- A robot's left hand and forearm in one: it swings at the elbow, and pushes or carries up to 20 g.
- Measured from the elbow axis, which runs along y; x points to the arm's outer side, z up, mm.
- Elbow horn, rear: face at y 18.1, Ø20, screws on an 11 mm circle, centre screw to stay reachable.
- Elbow bush, front: Ø4.73, free between y -18.0 and -19.2.
- The upper arm ends within a radius of 8 round the axis; the hand turns 100° inward and 80° outward past it.
- The elbow servo's lead comes out of the arm's end between the cheeks, and loops round to the arm's inner side, about 17 from the axis.
- The load sits 73 below the axis. The hand may reach 85 down, and 12 outward.
- The drive stalls at 0.22 N m.
- Classroom bench, with falls.
- 500 a year.

Held at both ends of the elbow, the hand becomes a fork whose web runs on as a paddle. One blank of 1 mm 5052-H32, laser-cut and bent twice, does it without a joint.

The cheeks stand 36.2 apart inside. The rear one lies on the horn and has a 7.0 centre hole, through which the centre screw is reached, with eight screw holes round it. The front one has a 5.0 eye, loose on the bush.

The paddle lies on the outer side, with its inner face 9.5 from the axis. That clears the arm's end by 1.5 at any angle. The paddle's top edge dips to 20.7 below the axis, which leaves the lead's loop free as the hand turns inward. It is 36.6 wide and ends in a full round 76.8 below the axis.

At stall, the load point pushes with 0.22 / 0.073 = 3 N. Just below the cheeks, two 10 mm holes leave about 13.1 of width: 3 x 33.8 / (13.1 / 6) = 46 MPa. These holes and a 19.5 one in the palm save about 1.2 g.

The part in OpenSCAD (millimetres):

```openscad
// Hand left.

$fn = 192;
eps = 0.01;

T = 1.0;
BEND_R = 1.0;
SETBACK = BEND_R + T;                   // from the outer corner of a square bend to the flat
BEND_HOLE = 1.6;
PLAY = 0.1;
SERVO_H = 24.0;
POCKET = SERVO_H + 1.0;
HUB_D = 6.8;
HORN_FACE = 8.1;
HORN_CIRCLE = 5.5;
HORN_PHASE = 22.5;
HORN_CLEAR = 1.8;
HORN_EYE = 8.0;                         // radius of a sheet's end that carries a horn
SPACER_H = 2.0;
BUSH_HOLE = 5.0;
PIVOT_GAP = SPACER_H + PLAY;
EYE = 4.5;                              // radius of the front cheek's end
SPAN = PIVOT_GAP + T + POCKET + HORN_FACE;
CHEEK = SPAN / 2;                       // middle to a cheek's inner face
HAND_X = 10.5;
HAND_BEND = [-16.0, -39.0];
HAND_W = 36.6;
PALM = [-58.5, 19.5];                   // hole: place, diameter
FINGERS = [-38.5, 10.0, 8.0];           // holes: place, diameter, spread

top = HAND_BEND[0];
low = HAND_BEND[1];
flat = CHEEK - BEND_R;
x1 = HAND_X - SETBACK;

// A wall from x to x + T, drawn in (y, z).
module at_x(x) {
    translate([x, 0, 0]) rotate([90, 0, 90]) linear_extrude(T) children();
}

// A wall from y to y + T, drawn in (x, z).
module at_y(y) {
    translate([0, y + T, 0]) rotate([90, 0, 0]) linear_extrude(T) children();
}

function dir(a) = [cos(a), sin(a)];

function arc(c, r, start, turn) =
    let (n = max(2, ceil(abs(turn) / 360 * $fn)))
    [for (k = [0:n]) c + r * dir(start + turn * k / n)];

function place(node) = is_list(node[0]) ? node[0] : [node[0], node[1]];
function eye_r(node) = is_list(node[0]) ? node[1] : 0;

// Direction of the side that runs from node a to node b, tangent to their round ends.
function heading(a, b) =
    let (v = place(b) - place(a))
    atan2(v[1], v[0]) + 90 - acos((eye_r(a) - eye_r(b)) / norm(v));

function rounded(corner, r, before, turn) =
    let (s = sign(turn))
    arc(corner - r * tan(abs(turn) / 2) * dir(before) + r * dir(before + 90 * s),
        r, before - 90 * s, turn);

// Points anticlockwise through corners [x, y], rounded corners [x, y, r] and round ends [[x, y], r].
function outline(nodes) =
    let (n = len(nodes))
    [for (k = [0:n - 1])
        let (node = nodes[k],
             before = heading(nodes[(k + n - 1) % n], node),
             after = heading(node, nodes[(k + 1) % n]))
        each is_list(node[0]) ? arc(node[0], node[1], before - 90, (after - before + 720) % 360)
           : len(node) == 3 ? rounded(place(node), node[2], before, (after - before + 900) % 360 - 180)
           : [node]];

// An outline that is symmetric in its first coordinate, from the nodes of its right half, bottom to top.
function both_sides(nodes) =
    outline(concat(nodes,
        [for (k = [len(nodes) - 1:-1:0])
            let (node = nodes[k])
            if (place(node)[0] != 0)
                [for (i = [0:len(node) - 1]) i == 0 ? -node[0] : node[i]]]));

// The hole for a horn's hub, and eight for its screws.
module horn_holes() {
    circle(d = HUB_D + 2 * PLAY);
    for (k = [0:7])
        translate(HORN_CIRCLE * dir(HORN_PHASE + 45 * k)) circle(d = HORN_CLEAR);
}

// A hole through the bend; bending opens it on the outside.
module bend_hole(z) {
    translate([0, 0, z]) rotate([0, 0, 45]) rotate([0, 90, 0]) translate([0, 0, 0.4])
        cylinder(h = SETBACK - 0.2, r1 = 0.65 * BEND_HOLE / 2, r2 = 1.25 * BEND_HOLE / 2);
}

// A square bend about the z axis, with holes and a slot on the bend line.
module bend() {
    difference() {
        translate([0, 0, low]) linear_extrude(top - low)
            polygon(concat(
                [[SETBACK, -eps]],
                arc([0, 0], SETBACK, 0, 90),
                [[-eps, SETBACK], [-eps, BEND_R]],
                arc([0, 0], BEND_R, 90, -90),
                [[BEND_R, -eps]]));
        bend_hole(low + 2.5);
        hull() {
            bend_hole(low + 8);
            bend_hole(top - 8);
        }
        bend_hole(top - 2.5);
    }
}

module paddle() {
    difference() {
        polygon(both_sides([
            [[0, PALM[0]], HAND_W / 2],
            [HAND_W / 2, low - 1.2, 1],
            [flat - 0.6, low - 1.2, 0.5],
            [flat - 0.6, low, 0.5],
            [flat, low],
            [flat, top],
            [flat - 1.5, top],
            [0, top - 7.5, 26]]));
        translate([0, PALM[0]]) circle(d = PALM[1]);
        for (s = [-1, 1])
            translate([s * FINGERS[2], FINGERS[0]]) circle(d = FINGERS[1]);
    }
}

module cheek(r) {
    polygon(outline([
        [[0, 0], r],
        [-3.0, -13.0, 12],
        [x1 - 4, low, 2],
        [x1, low],
        [x1, -11.0, 8]]));
}

// Elbow axis along y; the paddle hangs down on the outer side.
module hand_left() {
    at_x(HAND_X - T) paddle();
    at_y(-CHEEK - T) difference() {
        cheek(EYE);
        circle(d = BUSH_HOLE);
    }
    at_y(CHEEK) difference() {
        cheek(HORN_EYE);
        horn_holes();
    }
    for (side = [0, 1])
        mirror([0, side, 0]) translate([x1, flat, 0]) bend();
}

hand_left();
```
